- Outer body of a rack power connector, pushed in and pulled out by thumb and finger at 15 to 60 N.
- Datum: its front face. The inlet's recess is 29 x 21, with bevelled corners on the earth side; the nose may be 28 x 20 at most and goes 20 deep.
- Pins, 6 x 2: lines 13 apart, earth 8 above their line and midway.
- Inside: a rigid housing, 25 x 17.6, from 2 to 24 back, whose place must be held while this body is formed. Then a finned hard PVC core, at most 27.4 x 20, ending at 49 on the jacket.
- The PVC jacket, 11 across, leaves straight back and gets bent. Pull on it: 133 N.
- Neighbours leave 36 x 26, and 55 from the panel.
- Yearly need: 50,000. Dry rooms, 40 °C.

Soft PVC, 88 Shore A and V-0, bonds to the core and jacket and gives the fingers some grip. It is overmoulded in two halves with a bar that forms the nose and its slots.

The nose is 27.9 x 19.9 at its root and 0.2 a side smaller at the face, so it enters easily yet fills the recess. That leaves 1.2 to 1.5 of skin over the housing's flat sides. A 1.6 hole is left by a pin that steadies the housing in the mould. The pin slots have a lead-in of 0.3.

The grip is 32.5 x 23.6, then narrows to a waist of 21 x 18.6 with three ribs on each broad face. The ribs stand 0.7 to 1.5 proud and take the pull of thumb and finger. The guard behind them, 24 x 20, is 0.8 lower than the ribs, so it stops fingers only on the narrow sides, where it stands out 1.5 from the waist.

The tail ends at 66, or 46 from the panel. Five half-ring slots, 1.2 wide and cut left and right in turn, let it bend, and 1 mm stays over the jacket. From 49 back it fuses to 17 x π x 11 = 587 mm², 0.23 MPa at 133 N.

The model, in CadQuery:

```python
"""Connector body."""

from math import radians, tan
import cadquery as cq

DRAFT, FINE_DRAFT, EDGE, PLAY = 1, 0.6, 0.4, 0.1
CORD_D = 11
NOSE_W, NOSE_H, NOSE_LONG, NOSE_R, NOSE_CHAMFER, NOSE_TAPER = 27.9, 19.9, 20, 3.5, 2.5, 0.2
PIN_W, PIN_T, PIN_PITCH, EARTH_OFFSET = 6, 2, 13, 8
LINE_SLOT, EARTH_SLOT, SLOT_H, LEAD_IN = 6.6, 7.4, 2.8, 0.3
STEADY_D, STEADY_AT = 1.6, 17.5  # hole of the pin that steadies the housing in the mould
GRIP_W, GRIP_H, GRIP_R = 32.5, 23.6, 2
GRIP = [(29, GRIP_W, GRIP_H), (32.5, 30, 22.4), (37.5, 24.5, 20.2), (42, 21, 18.6), (45, 21.5, 18.8), (47, 24, 20)]  # y, width, height
GUARD_T, GUARD_EDGE = 2.5, 1
PANEL, PANEL_AT, PANEL_DEEP = (17.5, 6), 25.5, 0.2  # sunk field for the rating
GRIP_RIBS, GRIP_RIB_W, GRIP_RIB_T, GRIP_RIB_Z = (37.5, 40.5, 43.5), 15, 1.5, 10.8
TAIL_R, TAIL_END_R, BEAD_R, BEAD_LONG, SOCKET_LONG = 8.8, 8.2, 9.4, 3.5, 66
TAIL_SLOTS, TAIL_SLOT_AT, TAIL_SLOT_PITCH, TAIL_SLOT_W, TAIL_SKIN = 5, 51.4, 2.3, 1.2, 1
BACK_X = 2.2  # from a pin's middle sideways to the centre of its wire
HOUSING_AT, CAVITY_AT, COVER_AT, HOUSING_END = 2, 4.2, 21.5, 24
HOUSING_W, HOUSING_H, HOUSING_R = 25, 17.6, 3.5
PIN_PLAY, FUNNEL_LONG = 0.15, 1.2  # the housing's openings keep each pin in line with its contact
GROOVE_W = 4
GROOVE_X = 8.2
GROOVE_Z = 0.9
SOCKET_FAN = (29.4, 34.7, 41.3, 43.3)  # insulation begins, first bend, second bend, jacket begins
SPINE = [(7.4, 37), (7.4, 48), (CORD_D / 2, 49)]  # radius, y
SHEATH, KNEE, WALL_LAP = 3.3, 1.2, 1.8  # walls of the inner moulding: from a wire's centre, past its bend, and past the parting
CRIMP_PAD = 0.6  # those walls are thicker over each crimp's floor, up to the second fin
SPINE_FINS, FIN_T = [(27.4, 20, HOUSING_END + 0.5), (27.4, 19, 30.5), (20.5, 16.5, 37)], 2.4  # width, height, y
PINS = [(0, EARTH_OFFSET / 2), (PIN_PITCH / 2, -EARTH_OFFSET / 2), (-PIN_PITCH / 2, -EARTH_OFFSET / 2)]  # earth, L, N
CONTACTS = [(x + BACK_X if x > 0 else x - BACK_X, z) for x, z in PINS]  # x and z of each wire, beside its pin


def across(y):
    """The plane across an end at y, seen from its face."""
    return cq.Workplane("XZ", origin=(0, y, 0))


def loft(sections, ruled=False):
    """A solid through sections, each given with its y."""
    wires = [sketch.faces().val().outerWire().moved(across(y).plane.location) for y, sketch in sections]
    return cq.Workplane(obj=cq.Solid.makeLoft(wires, ruled))


def stub(start, end):
    """The room that the jacket takes in a moulding and its mould."""
    return across(start).circle(CORD_D / 2).extrude(start - end - 2 * CORD_D)


def pin_ways():
    """Each pin's way in: a chamfered slot in the face, then a funnel to a close opening in the housing."""
    opening, ways = (PIN_W + 2 * PIN_PLAY, PIN_T + 2 * PIN_PLAY), []
    for (x, z), width in zip(PINS, (EARTH_SLOT, LINE_SLOT, LINE_SLOT)):
        mouth, slot = (width + 2 * LEAD_IN, SLOT_H + 2 * LEAD_IN), (width, SLOT_H)
        sections = [
            cq.Workplane("XZ", origin=(x, y, z)).rect(*size).val()
            for y, size in ((0, mouth), (LEAD_IN, slot), (HOUSING_AT, slot), (HOUSING_AT + FUNNEL_LONG, opening), (CAVITY_AT, opening))
        ]
        ways.append(cq.Workplane(obj=cq.Solid.makeLoft(sections, True)))
    return ways


def housing_outside():
    """Two grooves lead the melt to the face, and key the skin."""
    outline = cq.Sketch().rect(HOUSING_W, HOUSING_H).vertices().fillet(HOUSING_R).reset()
    groove = cq.Sketch().rect(GROOVE_W, HOUSING_H).vertices().fillet(2 * EDGE).reset()
    block = across(HOUSING_END).placeSketch(outline).extrude(HOUSING_END - HOUSING_AT, taper=FINE_DRAFT)
    for x in (GROOVE_X, -GROOVE_X):
        block = block.cut(
            cq.Workplane("XZ", origin=(x, HOUSING_AT, GROOVE_Z + HOUSING_H / 2))
            .placeSketch(groove)
            .extrude(HOUSING_AT - COVER_AT, taper=FINE_DRAFT)
        )
    return block


def spine():
    """The hard PVC core: a wall along each wire, fins across them and a sleeve on the jacket."""
    _, first, second, _ = SOCKET_FAN
    form = (
        cq.Workplane("XY")
        .polyline([(0, SPINE[0][1]), *SPINE, (0, SPINE[-1][1])])
        .close()
        .revolve(360, (0, 0, 0), (0, 1, 0))
    )
    pad_long = SPINE_FINS[1][2] - HOUSING_END
    for x, z in CONTACTS:
        knee = KNEE if x > 0 else -KNEE
        pad_x = x + CRIMP_PAD if x > 0 else x - CRIMP_PAD
        plan = [(x - SHEATH, HOUSING_END), (x + SHEATH, HOUSING_END), (x + SHEATH, first + knee), (SHEATH + WALL_LAP, second + KNEE),
                (-SHEATH - WALL_LAP, second + KNEE), (x - SHEATH, first - knee)]
        side = 1 if z > 0 else -1
        for reach in (z + side * SHEATH, -side * WALL_LAP):
            wall = cq.Workplane("XY").polyline(plan).close().extrude(reach, taper=DRAFT)
            pad = (
                cq.Workplane("XY", origin=(pad_x, HOUSING_END + pad_long / 2, 0))
                .rect(2 * SHEATH, pad_long)
                .extrude(reach, taper=DRAFT)
            )
            form = form.union(wall.union(pad))
    for w, h, y in SPINE_FINS:
        fin = cq.Workplane("XY", origin=(0, y, 0)).rect(w, FIN_T).extrude(h / 2, both=True, taper=2 * DRAFT)
        form = form.union(fin)
    return form


def nose_section(less=0):
    return (
        cq.Sketch()
        .rect(NOSE_W - 2 * less, NOSE_H - 2 * less)
        .vertices("<Y")
        .fillet(NOSE_R - less)
        .reset()
        .vertices(">Y")
        .chamfer(NOSE_CHAMFER)
        .reset()
    )


def grip_section(w, h):
    """Widest at the parting."""
    x = w / 2 - h / 2 * tan(radians(DRAFT))
    return (
        cq.Sketch()
        .polygon([(w / 2, 0), (x, h / 2), (-x, h / 2), (-w / 2, 0), (-x, -h / 2), (x, -h / 2), (w / 2, 0)])
        .vertices(">Y or <Y")
        .fillet(GRIP_R)
        .reset()
    )


def tail_slots():
    """Half rings, left and right in turn, that let the tail bend."""
    core = across(NOSE_LONG).circle(CORD_D / 2 + TAIL_SKIN).extrude(NOSE_LONG - SOCKET_LONG)
    spread = 2 * BEAD_R * tan(radians(DRAFT))
    slots = []
    for k in range(TAIL_SLOTS):
        slot = (
            cq.Workplane("XY", origin=(-TAIL_R * (-1) ** k, TAIL_SLOT_AT + k * TAIL_SLOT_PITCH, -BEAD_R))
            .rect(2 * TAIL_R + spread, TAIL_SLOT_W + spread)
            .workplane(offset=BEAD_R)
            .rect(2 * TAIL_R, TAIL_SLOT_W)
            .workplane(offset=BEAD_R)
            .rect(2 * TAIL_R + spread, TAIL_SLOT_W + spread)
            .loft(ruled=True)
        )
        slots.append(slot.cut(core))
    return slots


def steady_pin(long):
    return cq.Workplane("XY", origin=(0, STEADY_AT, HOUSING_H / 2 - PLAY)).circle(STEADY_D / 2).extrude(long)


def socket_outside():
    y, w, h = GRIP[-1]
    back, lean = y + GUARD_T, h * tan(radians(DRAFT))
    guard = [(y, w, h), (back + EDGE / 2 - GUARD_EDGE, w, h), (back + EDGE / 2, w - 2 * GUARD_EDGE, h - 2 * GUARD_EDGE)]
    body = loft([(0, nose_section(NOSE_TAPER)), (NOSE_LONG, nose_section())]).edges("<Y").chamfer(EDGE)
    body = body.union(across(NOSE_LONG).placeSketch(grip_section(GRIP_W, GRIP_H)).extrude(NOSE_LONG - GRIP[0][0]))
    body = body.union(loft([(at, grip_section(*size)) for at, *size in GRIP]))  # waist
    body = body.union(loft([(at, grip_section(*size)) for at, *size in guard], ruled=True))  # finger guard
    body = body.cut(  # draft on its back
        cq.Workplane("YZ")
        .polyline([(back, 0), (back - lean, -h), (back + GUARD_T, -h), (back + GUARD_T, h), (back - lean, h)])
        .close()
        .extrude(w, both=True)
    )
    body = body.union(  # tail
        cq.Workplane("XY")
        .moveTo(0, y)
        .lineTo(TAIL_R, y)
        .lineTo(TAIL_END_R, SOCKET_LONG - BEAD_LONG)
        .threePointArc((BEAD_R, SOCKET_LONG - BEAD_LONG / 2), (TAIL_END_R, SOCKET_LONG - EDGE))
        .lineTo(CORD_D / 2, SOCKET_LONG)
        .lineTo(0, SOCKET_LONG)
        .close()
        .revolve(360, (0, 0, 0), (0, 1, 0))
    )
    body = body.union(  # ribs for thumb and finger
        cq.Workplane("XY")
        .pushPoints([(0, at) for at in GRIP_RIBS])
        .slot2D(GRIP_RIB_W, GRIP_RIB_T)
        .extrude(GRIP_RIB_Z, both=True)
    )
    body = body.cut(cq.Workplane("XY", origin=(0, PANEL_AT, GRIP_H / 2)).rect(*PANEL).extrude(-PANEL_DEEP))
    for tool in [*tail_slots(), steady_pin(NOSE_H), *pin_ways()]:
        body = body.cut(tool)
    return body


def socket_insert():
    return [spine(), housing_outside(), stub(SOCKET_FAN[-1], SOCKET_LONG)]


result = socket_outside()
for room in socket_insert():
    result = result.cut(room)
```
